A drone's hub consists of two flat plates, held 44 mm apart by metal blocks. Five plain panels close its sides against dust and fingers, so 1,000 are needed a year.

- The panel stands upright between the plates. The lower plate is 2 mm thick, the upper 1.5 mm.
- Each plate has two slots for it, 64 mm apart between centres, 1.75 mm wide and straight for 16.25 mm.
- Hinge blocks at both ends leave 127.3 mm between them.
- The plates must clamp on the metal blocks, never on this panel.
- Nothing may stand out above or below the plates.
- It is located without tools while the upper plate is lowered on. It carries no load from the arms.

With no load to carry, the panel only has to stay in place and weigh little. It is routed from 1.5 mm laminate sheet, which fits the 1.75 mm slots with 0.25 mm of play.

Two tabs 16 mm wide on each long edge drop into the plates, so it needs no screws. They are 1.5 mm long and end inside both plates.

The body is 126.5 mm long, which leaves 0.8 mm between the hinge blocks. It is 43.8 mm high, 0.2 mm less than the gap, so the plates close on the metal blocks first.

A router can't cut a sharp inside corner, and a radius at a tab's root would hold the panel off the plate. A 2.2 mm round relief beside each tab lets the edge sit flat.

CAD program (CadQuery, mm):

```python
"""Side wall, drawn lying flat: X runs along it, Y points up in the hub, and the origin is the middle of one face."""

import cadquery as cq

TOP_PLATE_T = 1.5
HUB_GAP = 44
WALL_T = 1.5
WALL_LENGTH = 126.5
WALL_H = HUB_GAP - 0.2  # the plates clamp on the hinge bases and standoffs, never on a wall
TAB_W = 16
TAB_PITCH = 64
TAB_RELIEF = 2.2

edge_y = WALL_H / 2
tab_x0 = (TAB_PITCH - TAB_W) / 2
tab_x1 = (TAB_PITCH + TAB_W) / 2
relief_r = TAB_RELIEF / 2

# One quarter of the wall, mirrored both ways.
# A relief beside each tab lets the wall's edge seat on the plate.
wall = (
    cq.Workplane("XY")
    .lineTo(0, edge_y)
    .lineTo(tab_x0 - TAB_RELIEF, edge_y)
    .threePointArc((tab_x0 - relief_r, edge_y - relief_r), (tab_x0, edge_y))
    .lineTo(tab_x0, edge_y + TOP_PLATE_T)
    .lineTo(tab_x1, edge_y + TOP_PLATE_T)
    .lineTo(tab_x1, edge_y)
    .threePointArc((tab_x1 + relief_r, edge_y - relief_r), (tab_x1 + TAB_RELIEF, edge_y))
    .lineTo(WALL_LENGTH / 2, edge_y)
    .lineTo(WALL_LENGTH / 2, 0)
    .close()
    .extrude(WALL_T)
    .mirror("YZ", union=True)
    .mirror("XZ", union=True)
)

result = wall
```
